A robotic mower's camera looks out from under a hood on its back. This part closes the hood's mouth and holds camera and window. Sizes are ahead of the drive axle, from the centreline, and above ground.

- **Hood:** 2.8 thick. At the mouth its outside is 61 from the centreline at 221 up, and 78 at 183 up. It reaches about 101 ahead, and its sides slant back to 91 at the foot.
- **Shell:** in front of the hood's foot its opening is 140.6 wide and runs to 115.3 ahead. Close that too, flush.
- **Camera:** its board's front face sits 83 ahead, with two 2.2 mm screws at ±16, 205 up. The lens barrel is 12.2 across, 203 up, and ends 90.7 ahead.
- **Window:** a clear plate 96.8 x 20.8 x 1.5, glued from the front, from 191.6 to 212.4 up. Its lower edge steps up by 3.5 in the middle.

Expect hose jets, twigs and sun. 30,000 a year.

The lens must sit close behind the window, and both need one common reference, so a single moulding carries them. ASA suits the sun, and this volume pays for the mould.

The window's seat is 91 mm ahead of the axle, which leaves 0.3 mm to the lens barrel. The barrel passes a 12.6 mm hole. Two bosses end 83 mm ahead, where the camera's board is screwed on from behind.

The face around the seat stands about 4 to 6 mm further forward than the window, so a twig that lies across it touches the frame before the clear plate. It leans back toward its foot, under the hood. The seat's walls open by 4° toward the front and leave 0.2 mm round the window at its floor.

The wall is 2.2 mm thick and stays 0.1 mm inside the hood, for a glued joint. A 140 mm wide apron runs forward from the foot and fills the shell's opening flush. Seat, lens hole and bosses all lie fore and aft, so the mould opens straight ahead.

The model, in CadQuery:

```python
"""Camera bezel.

x runs from the drive axle toward the tail, so sizes ahead of the axle are negative; z is up from the ground.
The spine is the part whose front end is the hood, and the deck is the shell's upper face.
"""

import math
import cadquery as cq

WALL = 2.8  # thickness of the hood, and of the apron
PILOT = {4.2: 3.3, 3.5: 2.8, 2.9: 2.3, 2.2: 1.75}  # thread-forming screws, by size
BOSS = {4.2: 8.4, 3.5: 7.0, 2.9: 6.0, 2.2: 4.8}
DECK = ((-215, 94), (-181, 124.5), (-150, 149), (-120, 169), (-86, 187), (-50, 204), (0, 223), (70, 240), (140, 247), (213, 248.5), (300, 242), (378, 229), (440, 214))
DECK_DROP = 5  # the deck falls by this much to y = 160
SPINE_TOP = ((-110, 219.5), (-60, 230), (0, 240), (70, 251), (153, 257), (253, 253), (320, 245), (400, 232))
SPINE_HALF = ((-110, 61), (-50, 63), (70, 62), (250, 58), (400, 55))
SPINE_FOOT = ((-110, 77), (-50, 80), (10, 82), (80, 82), (233, 75), (400, 63))
SPINE_SEAM = [(-116, 0, 0), (-115, 63, 6), (-96, 77.5, 15), (45, 85, 1500), (233, 76, 1500), (377, 64, 14), (394, 0, 190)]
APRON_Y = 70
WINDOW = [(0, 194.5, 0), (19, 194.5, 2), (26, 191, 2), (49, 191, 4), (49, 213, 4), (0, 213, 0)]
WINDOW_X, LENS_Z, CAMERA_X = -91, 203, -83
ALONG_X = cq.Location(cq.Plane.named("YZ"))
BOTH = (-1, 1)


def tan(degrees):
    return math.tan(math.radians(degrees))


def whole(half, axis=1):
    """An outline from its half; that coordinate changes its sign. Sharp corners on the middle line fall away."""
    other = [tuple(-v if k == axis else v for k, v in enumerate(c)) for c in half[::-1] if c[axis]]
    return [c for c in half if c[axis] or c[2]] + other


def centred(u, v, length, width, radius=0.0):
    return [(u + i * length / 2, v + j * width / 2, radius) for i, j in ((-1, -1), (1, -1), (1, 1), (-1, 1))]


def outline(corners, inset=0.0, w=0.0):
    """A closed wire of lines and arcs at height w, set in by inset."""
    spots = [cq.Vector(c[0], c[1], w) for c in corners]
    hand = math.copysign(1, sum(a.cross(b).z for a, b in zip(spots, spots[1:] + spots[:1])))
    ends = []
    for k, spot in enumerate(spots):
        come, go = (spot - spots[k - 1]).normalized(), (spots[(k + 1) % len(spots)] - spot).normalized()
        turn = math.atan2(come.cross(go).z, come.dot(go))
        left = cq.Vector(-come.y - go.y, come.x + go.x, 0).normalized()
        tip = spot + left * (hand * inset / math.cos(turn / 2))
        radius = max(corners[k][2] - hand * math.copysign(1, turn) * inset, 0.3) if corners[k][2] else 0
        reach = radius * abs(math.tan(turn / 2))
        ends.append((tip - come * reach, tip + left * math.copysign(radius / math.cos(turn / 2) - radius, turn), tip + go * reach, radius))
    edges = []
    for k, (start, middle, end, radius) in enumerate(ends):
        if radius:
            edges.append(cq.Edge.makeThreePointArc(start, middle, end))
        edges.append(cq.Edge.makeLine(end, ends[(k + 1) % len(ends)][0]))
    return cq.Wire.assembleEdges(edges)


def pad(corners, root, tip, draft=1.0, inset=0.0):
    """An outline drawn along x from its root to its tip, narrowing by the draft."""
    levels = [(root, inset), (tip, inset + abs(tip - root) * tan(draft))]
    return cq.Workplane(obj=cq.Solid.makeLoft([outline(corners, i, w).moved(ALONG_X) for w, i in levels], True))


def block(x0, x1, y0, y1, z0, z1):
    return cq.Workplane("XY", origin=(x0, y0, z0)).box(x1 - x0, y1 - y0, z1 - z0, centered=False)


def turned(profile, spot):
    """A profile of (radius, x), revolved about the line along x through the spot."""
    return (
        cq.Workplane("XY", origin=(0, *spot))
        .polyline([(x, r) for r, x in profile])
        .close()
        .revolve(360, (0, 0, 0), (1, 0, 0))
    )


def peg(d, root, tip, spot, draft=0.7):
    """A boss: d across at its tip, wider toward its root."""
    return turned([(0, root), (d / 2 + abs(tip - root) * tan(draft), root), (d / 2, tip), (0, tip)], spot)


def pilot(size, mouth, depth, spot):
    """The blind hole for a thread-forming screw, with its lead-in; depth is signed."""
    r, way = PILOT[size] / 2, math.copysign(1, depth)
    return turned([(0, mouth - way), (r + 0.5, mouth - way), (r + 0.5, mouth), (r + 0.05, mouth + way * 0.6), (r + 0.05 - abs(depth) * tan(0.65), mouth + depth), (0, mouth + depth)], spot)


def level(rows, x, below=0.0):
    """The rows' size at x, or that of the parallel curve so far below."""
    curve = cq.Edge.makeSpline([cq.Vector(u, v, 0) for u, v in rows], parameters=[u for u, _ in rows])
    tangent = curve.tangentAt(x, mode="parameter")
    return curve.positionAt(x, mode="parameter").y - below * math.hypot(1, tangent.y / tangent.x)


def stations(first, last, count):
    return [first + (last - first) * k / (count - 1) for k in range(count)]


def deck_z(x, y=0.0, below=0.0):
    return level(DECK, x, below) - DECK_DROP * (y / 160) ** 2


def under(below=0.0):
    """All that lies under the deck, or under the parallel surface so far below."""
    xs, sections = stations(DECK[0][0], DECK[-1][0], 14), []
    for y in (-240, 0, 240):
        top = [cq.Vector(x, y, deck_z(x, y, below)) for x in xs]
        sides = [top[-1], cq.Vector(xs[-1], y, 0), cq.Vector(xs[0], y, 0), top[0]]
        lines = [cq.Edge.makeLine(a, b) for a, b in zip(sides, sides[1:])]
        sections.append(cq.Wire.assembleEdges([cq.Edge.makeSpline(top, parameters=xs), *lines]))
    return cq.Workplane(obj=cq.Solid.makeLoft(sections))


def spine_body(w):
    sections = []
    for x in stations(-110, 400, 14):
        half, foot = level(SPINE_HALF, x), level(SPINE_FOOT, x)
        top, base = level(SPINE_TOP, x, w) + w, deck_z(x, foot) + 0.3
        out = cq.Vector(foot - half, base - top, 0).normalized() * 12
        corners = [(0, 120, 0), (foot + out.x, 120, 0), (foot + out.x, base + out.y, 0), (half, top, 4), (0, top + 4, 700 / 2)]
        sections.append(outline(whole(corners, 0), w, x).moved(ALONG_X))
    return cq.Workplane(obj=cq.Solid.makeLoft(sections))


def bezel_front(w):
    """The bezel's face leans back under the hood."""
    corners = whole([(-101, 0, 0), (-100, 57, 4), (-82, 86, 0), (-60, 86, 0), (-60, 0, 0)])
    sections = [outline(corners, w, z).moved(cq.Location((lean, 0, 0))) for z, lean in ((165, 6.5), (230, -0.5))]
    return cq.Workplane(obj=cq.Solid.makeLoft(sections, True))


def window_recess(w):
    return pad(whole(WINDOW, 0), WINDOW_X + w, -110, -4, 0.4 - w)


def bezel_skin(w):
    return spine_body(WALL + 0.1 + w).intersect(bezel_front(w)).cut(window_recess(w))


def camera_screws():
    return [(s * 16, LENS_Z + 2) for s in BOTH]


def make_bezel():
    apron = (
        cq.Workplane("XY")
        .newObject([outline(whole(SPINE_SEAM), w=140)])
        .toPending()
        .extrude(135)
        .intersect(block(-130, -85.5, -APRON_Y, APRON_Y, 150, 200))
        .intersect(under())
    )
    hollow = bezel_skin(2.2)
    for spot in camera_screws():
        hollow = hollow.cut(peg(BOSS[2.2], WINDOW_X + 1, CAMERA_X, spot))
    gate = pad(whole(WINDOW, 0), WINDOW_X, WINDOW_X + 0.6, 4, 0.4).intersect(
        pad(centred(0, WINDOW[-1][1], 6, 5.2, 1), WINDOW_X, WINDOW_X + 1)
    )
    lens = cq.Workplane("YZ", origin=(WINDOW_X - 1, 0, LENS_Z)).circle(12.6 / 2).extrude(5)

    bezel = (
        bezel_skin(0)
        .union(apron)
        .cut(hollow)
        .cut(under(WALL))
        .cut(block(CAMERA_X, 0, -100, 100, 150, 250))
        .cut(gate)  # room for the window's gate
        .cut(lens)
    )
    for spot in camera_screws():
        bezel = bezel.cut(pilot(2.2, CAMERA_X, -6, spot))
    return bezel


result = make_bezel()
```
